- Job: closes the gap between a vacuum oven's cabinet front and the hot mouth of its chamber, as a recess that the door's glass swings into.
- Datum: the cabinet's front face and the chamber's axis.
- Cabinet: 1.2 mm sheet with a 401 mm square opening. Around it, 435 mm square is free.
- Chamber flange: 345 mm square, corners of radius 27.5, its face 24 mm behind the datum. It can reach about 200 °C and must not be touched.
- The door gasket's soft skirt ends 361 mm across, 27.7 mm behind the datum when free. It needs a face to lie on, pressed by about 0.5 mm.
- The door's glass frame, 388 mm square, enters on a hinge.
- The door's back edge stops 7 mm in front of the datum.
- Wiped clean by hand. 600 a year.

The trim has to bridge from a painted front to a flange at 200 °C, so I make it of 0.8 mm stainless 304, which needs no paint. It is laser cut and folded in one piece: lips on the cabinet's front, four walls going back, and a floor round the flange.

The recess is 399 mm square outside, 1 mm clear of the opening on each side. Inside it leaves 4.7 mm beside the glass frame, enough for its swing. The floor's front face lies 27.2 mm behind the cabinet's front, which bends the skirt by the 0.5 mm asked. Its cut-out is 351 mm square, 3 mm clear of the flange all round, and the skirt lands 5 mm past the cut edge.

The walls meet at the corners with a gap of about 0.2 mm, so no corner is welded. The lips are 17 mm wide, mitred, and take eight tapping screws in 5 mm holes. At 433 mm overall they stay inside the free area.

The part in FreeCAD (millimetres):

```python
"""Front trim. Stainless recess round the chamber's mouth; it touches no hot metal. Its lips lie on z = 0."""

import FreeCAD as App
import Part
from FreeCAD import Vector
import math

MITRE_GAP = 0.5
CLEAR = 5
FLANGE = 345
FLANGE_R = 27.5
TRIM, TRIM_T, TRIM_DEPTH, TRIM_LIP, TRIM_GAP = 399, 0.8, 28, 17, 3
TRIM_SCREWS = [p for a in (-1, 1) for b in (-1, 1) for p in ((a * 209, b * 110), (b * 110, a * 209))]
Z = Vector(0, 0, 1)


def folded(y, corners):
    """Section of a folded sheet across y, from its square corners (x, z, radius)."""
    points = [Vector(x, y, z) for x, z, r in corners]
    starts, ends, edges = [], [], []
    for k, p in enumerate(points):
        r = corners[k][2]
        a = (p - points[k - 1]).normalize()
        b = (points[(k + 1) % len(points)] - p).normalize()
        starts.append(p - a * r)
        ends.append(p + b * r)
        if k:
            edges.append(Part.LineSegment(ends[k - 1], starts[k]).toShape())
        if r:
            middle = p + (b - a) * (r * (1 - math.sqrt(0.5)))
            edges.append(Part.Arc(starts[k], middle, ends[k]).toShape())
    edges.append(Part.LineSegment(ends[-1], starts[0]).toShape())
    return Part.Face(Part.Wire(edges))


def turned(shape, angles):
    """Copies of a shape, turned about the z axis."""
    return [shape.rotated(Vector(0, 0, 0), Z, angle) for angle in angles]


def flange_outline(z, out, height):
    """The chamber flange's outline, so much further out, as a block."""
    size = FLANGE + 2 * out
    block = Part.makeBox(size, size, height, Vector(-size / 2, -size / 2, z))
    return block.makeFillet(FLANGE_R + out, [e for e in block.Edges if e.BoundBox.ZLength > height / 2])


wall, rim, flat = TRIM / 2, TRIM / 2 + TRIM_LIP, TRIM / 2 - 2 * TRIM_T
root, corner = wall + TRIM_T + MITRE_GAP, wall - TRIM_T - 0.15
inside, outside = TRIM_T, 2 * TRIM_T  # fold radii
hat = [
    (-rim, 0, 0),
    (-wall, 0, inside),
    (-wall, -TRIM_DEPTH, outside),
    (wall, -TRIM_DEPTH, outside),
    (wall, 0, inside),
    (rim, 0, 0),
    (rim, TRIM_T, 0),
    (wall - TRIM_T, TRIM_T, outside),
    (wall - TRIM_T, TRIM_T - TRIM_DEPTH, inside),
    (TRIM_T - wall, TRIM_T - TRIM_DEPTH, inside),
    (TRIM_T - wall, TRIM_T, outside),
    (-rim, TRIM_T, 0),
]
sheet = folded(-flat, hat).extrude(Vector(0, 2 * flat, 0))

# the walls close the corners
low, high = 2 * TRIM_T + MITRE_GAP - TRIM_DEPTH, -TRIM_T - MITRE_GAP
side = Part.makeBox(TRIM_T, 2 * corner, high - low, Vector(wall - TRIM_T, -corner, low))

lip = Part.Face(Part.makePolygon([
    Vector(root, MITRE_GAP - root, 0),
    Vector(rim, MITRE_GAP - rim, 0),
    Vector(rim, rim - MITRE_GAP, 0),
    Vector(root, root - MITRE_GAP, 0),
    Vector(root, MITRE_GAP - root, 0),
])).extrude(Vector(0, 0, TRIM_T))

quarters = (0, 90, 180, 270)
part = sheet.multiFuse(turned(sheet, [90]) + turned(side, quarters) + turned(lip, quarters)).removeSplitter()
part = part.cut(flange_outline(-TRIM_DEPTH, TRIM_GAP, TRIM_T))
for x, y in TRIM_SCREWS:
    part = part.cut(Part.makeCylinder(CLEAR / 2, 8, Vector(x, y, -4)))

result = part.removeSplitter()
Part.show(result)
```
